Body of a drone's granule spreader, 1,500 a year. It hangs from the hopper and holds the works. The datum is the centre of its foot, z up, +x to the nose.

- Hopper neck: 115 mm outside, ending at z = 55.2; the funnel widens from z = 78. M4 threads at z = 66, at 140° and 310°, for thumb screws.
- Gear cover: 115 mm disc, underside at z = 51, gears down to z = 38.8. Screws on 50.3 mm radius at 45°, 135° and so on, as for the disc guard at z = 0.
- Disc motor: 42 x 26 mm, standing at z = 12, four M3 on 12.5 mm radius.
- Valve servo: output 30.5 mm out at 230°. Two ear screws, 42 mm apart on a line through the output toward 338°, their middle 9.5 mm from it; ears at z = 19.
- Control module: M12 and M8 sockets toward the tail, at y = -3, z = 19.5 and y = 8, z = 32.
- Shutter: top at z = 8.7.
- Breather: 6 mm vent plug at 0°, z = 23, which lets air into the granules' chute.

Granules fall at 30°, between 24 and 43 mm radius, and must not reach the works. Up to 98 N of them rests on the cover. The user must see that the neck is home.

So many seats in one corrosive place call for a single moulding in PA6-GF30.

A barrel 98 mm across holds the works, and a cone widens it to a collar for the neck. The barrel's wall is 2.4 mm. Above the floor, the bores widen upward so that the core can leave. The collar starts at 115.4 mm inside, which gives the gear cover 0.2 mm all round and the neck slightly more.

The floor, from z = 9 to 12, carries the motor and clears the shutter by 0.3 mm. A walled chute runs from the cover's seat down through the floor, so granules pass the motor and gears without touching them. Four columns take the screws of both cover and guard.

Four windows, 31 x 7 mm, show the neck when it is home. They reach from z = 55.2, where such a neck ends, to 62.2, so only a neck that is home fills them. If they started at z = 59, they would look full with the neck still 3.8 mm out. They need slides in the mould. The thumb-screw, socket and breather holes are drilled in a jig instead. At 98 N, each thumb screw presses on about 2.8 mm of collar with some 4 MPa.

The model, in FreeCAD:

```python
"""Spreader housing."""

import math
import FreeCAD as App
import Part
from FreeCAD import Vector

SIDES = (1, -1)
UP, DOWN = Vector(0, 0, 1), Vector(0, 0, -1)
CLEAR = {3: 3.4, 4: 4.5, 5: 5.5, 6: 6.6}
DRAFT = 1.0
BARREL_R, BARREL_H, BARREL_WALL, SEAT_Z, COLLAR_R, COLLAR_TOP = 49, 37, 2.4, 51, 60.5, 70.5
SIGHT_W, SIGHT_H, SIGHT_Z, THUMB_Z, THUMB_ANGLES = 31, 7, 58.7, 66, (140, 310)  # not opposite, so that it goes on one way round only
RIB_R, BREATHER_Z, BREATHER_D = 50.3, 23, 6
FLOOR_Z = 9
FLOOR_TOP = 12
COVER_R = 57.5
WELL_ANGLE = 30  # granules leave the anticlockwise disc 150 degrees after they drop, so the fan lies astern
WELL_PLAN, WELL_LEDGE = [(23.8, -19.3), (65, -56.7), (65, 56.7), (23.8, 19.3)], 0.5
WINDOW_R = 43
VALVE_MODULE = 1
VALVE_TEETH = 39
SERVO_TEETH = 22
SERVO_ANGLE = 230
SERVO_OFFSET = 9.5
SERVO_EAR = 21
SERVO_EAR_Z = 7
SERVO_TURN = -22
DISC_MOTOR_SCREW_R = 12.5
MODULE_SOCKETS = {12: (-60, -3, 19.5), 8: (-57, 8, 32)}  # thread and mouth; both stand out by more than their coupling nuts need


def tan(angle):
    return math.tan(math.radians(angle))


def polar(r, angle, across=0, z=0):
    c, s = math.cos(math.radians(angle)), math.sin(math.radians(angle))
    return Vector(r * c - across * s, r * s + across * c, z)


def level(p, z):
    return Vector(p.x, p.y, z)


def outline(points, z, radius=0):
    """A level wire of straight sides, with its corners rounded."""
    points = [level(p, z) for p in points]
    if not radius:
        return Part.makePolygon(points + points[:1])
    corners = []
    for a, b, c in zip(points[-1:] + points[:-1], points, points[1:] + points[:1]):
        u, v = (a - b).normalize(), (c - b).normalize()
        half = u.getAngle(v) / 2
        reach = radius / math.tan(half)
        middle = b + (u + v).normalize() * (radius / math.sin(half) - radius)
        corners.append((b + u * reach, middle, b + v * reach))
    edges = []
    for corner, following in zip(corners, corners[1:] + corners[:1]):
        edges.append(Part.Arc(*corner).toShape())
        edges.append(Part.LineSegment(corner[2], following[0]).toShape())
    return Part.Wire(edges)


def inset(points, by):
    """An anticlockwise polygon with every side moved inward."""
    corners = []
    for a, b, c in zip(points[-1:] + points[:-1], points, points[1:] + points[:1]):
        m, n = (Vector(p.y - q.y, q.x - p.x, 0).normalize() for p, q in ((a, b), (b, c)))
        corners.append(b + (m + n) * (by / (1 + m.dot(n))))
    return corners


def drilled(at, along, d, depth):
    """What a drill takes out."""
    return Part.makeCylinder(d / 2, depth, at, along)


def round_piece(points):
    """A round piece from its half section (radius, height)."""
    corners = [Vector(r, 0, z) for r, z in points]
    face = Part.Face(Part.makePolygon(corners + corners[:1]))
    return face.revolve(Vector(0, 0, 0), UP, 360)


def turned(shape, angle):
    return shape.rotated(Vector(0, 0, 0), UP, angle)


RIBS = [polar(RIB_R, a) for a in range(45, 360, 90)]
WELL = [polar(r, WELL_ANGLE, y) for r, y in WELL_PLAN]
SERVO_AT = polar(VALVE_MODULE * (VALVE_TEETH + SERVO_TEETH) / 2, SERVO_ANGLE)
SERVO_SCREWS = [SERVO_AT + polar(SERVO_OFFSET + x * SERVO_EAR, SERVO_TURN) for x in SIDES]
DISC_MOTOR_SCREWS = [polar(DISC_MOTOR_SCREW_R, a) for a in range(45, 360, 90)]
THUMB_SCREWS = [drilled(polar(COLLAR_R + 0.3, a, z=THUMB_Z), polar(-1, a), CLEAR[4], 5) for a in THUMB_ANGLES]
BREATHER = drilled(Vector(BARREL_R + 0.3, 0, BREATHER_Z), Vector(-1, 0, 0), BREATHER_D, 4)  # it lets air into the well as the granules run out
HOUSING_HOLES = [*THUMB_SCREWS, BREATHER,
                 *[drilled(Vector(-BARREL_R - 0.4, y, z), Vector(1, 0, 0), d + 0.5, 6) for d, (_, y, z) in MODULE_SOCKETS.items()]]
BARREL_BORE = BARREL_R - BARREL_WALL
HOUSING_ROOM = [(0, FLOOR_TOP), (BARREL_BORE, FLOOR_TOP), (BARREL_BORE + 0.4, BARREL_H + 0.8), (COVER_R + 0.2, SEAT_Z), (COVER_R + 0.55, COLLAR_TOP),
                (0, COLLAR_TOP)]


def window(z, height):
    """The opening through which the granules fall."""
    opening = Part.Face(outline(inset(WELL, WELL_LEDGE), z)).extrude(UP * height)
    disc = Part.makeCylinder(WINDOW_R, height, Vector(0, 0, z))
    opening = opening.common(turned(disc, WELL_ANGLE + 180)).removeSplitter()
    upright = [e for e in opening.Edges if abs(e.Vertexes[0].Z - e.Vertexes[-1].Z) > height / 2]
    return opening.makeFillet(2, upright)


def sight_window(outside=1):
    """One of four openings in the collar, which the hopper's neck fills only when it is home."""
    ends = []
    for x in (outside, -6):
        y, z = SIGHT_W / 2 + x * tan(2), SIGHT_H / 2 + x * tan(2)
        corners = [Vector(COLLAR_R + x, j * y, SIGHT_Z + k * z) for j, k in ((-1, -1), (1, -1), (1, 1), (-1, 1))]
        ends.append(Part.makePolygon(corners + corners[:1]))
    return Part.makeLoft(ends, True, True)


def slot(z, r):
    """The plan of a rib's head, which runs out into the wall."""
    a, b = RIB_R, RIB_R + 10
    return Part.Wire([
        Part.LineSegment(Vector(a, -r, z), Vector(b, -r, z)).toShape(),
        Part.Arc(Vector(b, -r, z), Vector(b + r, 0, z), Vector(b, r, z)).toShape(),
        Part.LineSegment(Vector(b, r, z), Vector(a, r, z)).toShape(),
        Part.Arc(Vector(a, r, z), Vector(a - r, 0, z), Vector(a, -r, z)).toShape(),
    ])


def housing_moulding():
    works = Part.makeLoft([outline(inset(WELL, -2.4), FLOOR_TOP - 1, 4), outline(inset(WELL, -2), SEAT_Z, 4)], True, True)
    works = works.cut(Part.makeLoft([outline(WELL, FLOOR_TOP - 1, 2), outline(inset(WELL, -0.4), SEAT_Z, 2)], True, True))
    head = Part.makeLoft([slot(BARREL_H, 3.2), slot(SEAT_Z, 3.2 - (SEAT_Z - BARREL_H) * tan(DRAFT))], True, True)
    works = works.multiFuse([turned(head, a) for a in range(45, 360, 90)]).removeSplitter()
    works = works.common(round_piece([(r and r + 1, z) for r, z in HOUSING_ROOM]))

    housing = round_piece([(0, 0), (BARREL_R, 0), (BARREL_R + 0.4, BARREL_H), (COLLAR_R, SEAT_Z - 0.5), (COLLAR_R + 0.35, COLLAR_TOP), (0, COLLAR_TOP)])
    housing = housing.multiFuse([Part.makeCone(2.9, 3.35, SEAT_Z - 5, p) for p in RIBS]).removeSplitter()
    housing = housing.cut(round_piece(HOUSING_ROOM))
    housing = housing.cut(Part.makeCone(BARREL_BORE + 0.1, BARREL_BORE - 0.1, FLOOR_Z))
    housing = housing.fuse(works).removeSplitter()
    for angle in range(0, 360, 90):
        housing = housing.cut(turned(sight_window(), angle))
    posts = [Part.makeCone(2.7, 2.7 - SERVO_EAR_Z * tan(DRAFT), SERVO_EAR_Z, level(p, FLOOR_TOP)) for p in SERVO_SCREWS]
    housing = housing.multiFuse(posts).removeSplitter()
    housing = housing.cut(window(FLOOR_Z, FLOOR_TOP - FLOOR_Z))
    r = CLEAR[3] / 2
    countersunk = round_piece([(0, 0), (3.4, 0), (r, 3.4 - r), (r, 4), (0, 4)])
    for p in DISC_MOTOR_SCREWS:
        housing = housing.cut(countersunk.translated(level(p, FLOOR_Z)))
    pins = [drilled(Vector(0, 0, FLOOR_Z), UP, 10.2, 4), drilled(level(SERVO_AT, FLOOR_Z), UP, 10.4, 4),
            *[drilled(level(p, FLOOR_TOP), UP, 1.7, SERVO_EAR_Z) for p in SERVO_SCREWS],
            *[drilled(level(p, z), along, 2.3, 9) for p in RIBS for z, along in ((0, UP), (SEAT_Z, DOWN))]]
    for pin in pins:
        housing = housing.cut(pin)
    return housing


housing = housing_moulding()
for hole in HOUSING_HOLES:
    housing = housing.cut(hole)

result = housing.removeSplitter()
Part.show(result)
```
